- Braces a welding machine's column to its foot plate. The column carries a beam whose sway would move the weld wheel off the seam.
- Datum: on the column's rear face, at mid-width, level with the foot plate's top.
- Column: box section, 160 mm deep, 200 mm wide, 8 mm wall and 16 mm corner radii. The beam's middle is 1,900 mm above the datum.
- Foot plate: 20 mm thick, reaching 130 mm behind the column and 160 mm to either side.
- M16 screws with 30 mm washers stand 100 mm behind the column, 135 mm to either side.
- Two gussets share each column, their outer faces 80 mm from the middle.
- Load: 1.2 kN m, tipping the column backwards.
- Make 240 a year.

Stiffness matters here more than strength. The bare column has a second moment of 21.5 × 10⁶ mm⁴, so 1.2 kN m moves the beam by about 0.5 mm (M L²/2EI). If the lowest 580 mm were rigid, that would fall to about 0.2 mm. The gusset is therefore tall: 580 mm up the column and 125 mm along the foot.

It keeps its full 125 mm for the first 150 mm, then tapers to 25 mm at the top, which saves steel where it adds little stiffness. The blunt top leaves an edge that can be welded round.

The 12 mm plate lands on the flat of the column's face, close to the side walls, and leaves 40 mm to the washers for a socket.

S235 plate is cut to its straight-sided outline, welded to column and foot, and painted with them.

The plate's inner corner has a 15 mm chamfer. A square one would run into the fillet weld between column and foot: with 8 mm legs, to match the column's wall, that weld would hold the plate 4 mm off both faces. The chamfer clears it by 7 mm along each.

The model, in CadQuery:

```python
"""Column gusset: x runs back from the column's rear face, y up from the foot plate's top.

z runs across the column from one side of the plate, not from the column's middle.
"""

import cadquery as cq

shape = [(0, 0), (125, 0), (125, 150), (25, 580), (0, 580)]
chamfer = 15  # the chamfer clears the weld between column and foot
thickness = 12

result = (
    cq.Workplane("XY")
    .polyline(shape)
    .close()
    .extrude(thickness)
    .edges("|Z")
    .edges(cq.selectors.NearestToPointSelector((0, 0, thickness / 2)))
    .chamfer(chamfer)
)
```
